Where each upright of a serving robot passes through the deck, spilled drinks must be kept from running in, at 6,000 places a year. A low wall of 23.5 × 77 mm surrounds the opening on its two short sides and its inboard long side; a rubber mat begins 5.6 mm outside the wall on these sides, while outboard the upright's face ends 3.7 mm beyond the wall's ends, over the flush edge of a second panel. The upright's covers come down to between 1.2 and 1.5 mm above the deck and slide a little as they are fitted, and the seal has to cross the joint between deck and panel without a break.

Four separate strips would leak at their corners, so the seal is one closed ring. I cut it from closed-cell foam 2 mm thick. The covers squeeze it by 25 to 40%, which takes up the spread in their height. Adhesive underneath holds it to the deck, and a slip film on top lets the covers slide over it without dragging it.

The inner opening is 24.1 × 77.6 mm, 0.3 mm clear of the wall all round, so the ring drops over it and is located by it. Three sides are 5 mm wide and end 0.3 mm short of the mat. The outboard side has less room and is 3.1 mm wide. It covers the joint to the second panel and stays just inside the upright's face, out of sight except at its front corner, which shows 1.6 mm ahead of the outer cover.

A steel-rule die cuts both outlines in one stroke.

The model, in build123d:

```python
"""Foot gasket. Closed-cell foam, adhesive below and with a slip film on top: an unbroken ring under the upright's covers.
Drawn where it lies at the robot's left upright: X runs outboard from the robot's middle, Y to the rear and Z up from the deck."""

from build123d import *

SEAM = 0.3
SEAL_W = 5
SEAL_T = 2
NOTCH_X = 200.8
NOTCH_Y = (-46, 28)
UPSTAND_T = 1.5
UPSTAND_END_X = 222.8
MAST_T = 27.5
MAST_X = 199
ADD = Mode.ADD
CUT = Mode.SUBTRACT
XY = Plane.XY


def outline(corners):
    """A face through corners (u, v) or (u, v, radius)."""
    with BuildSketch() as sketch:
        Polygon(*[corner[:2] for corner in corners], align=None)
        for u, v, radius in (corner for corner in corners if len(corner) > 2):
            fillet(sketch.vertices().sort_by_distance((u, v, 0))[0], radius)
    return sketch.sketch


def corners_of(u0, u1, v0, v1, radius=0):
    return [(u, v, radius) if radius else (u, v) for u, v in ((u0, v0), (u1, v0), (u1, v1), (u0, v1))]


def pad(plane, section, start, end, mode=ADD):
    extrude(plane.offset(min(start, end)) * section, amount=abs(end - start), dir=plane.z_dir, mode=mode)


inner, outer = UPSTAND_T + SEAM, UPSTAND_T + SEAM + SEAL_W
with BuildPart() as gasket:
    pad(XY, outline(corners_of(NOTCH_X - outer, MAST_X + MAST_T - SEAM, NOTCH_Y[0] - outer, NOTCH_Y[1] + outer, 2)), 0, SEAL_T)
    pad(XY, outline(corners_of(NOTCH_X - inner, UPSTAND_END_X + SEAM, NOTCH_Y[0] - inner, NOTCH_Y[1] + inner, 0.8)), 0, SEAL_T, CUT)

result = gasket.part
```
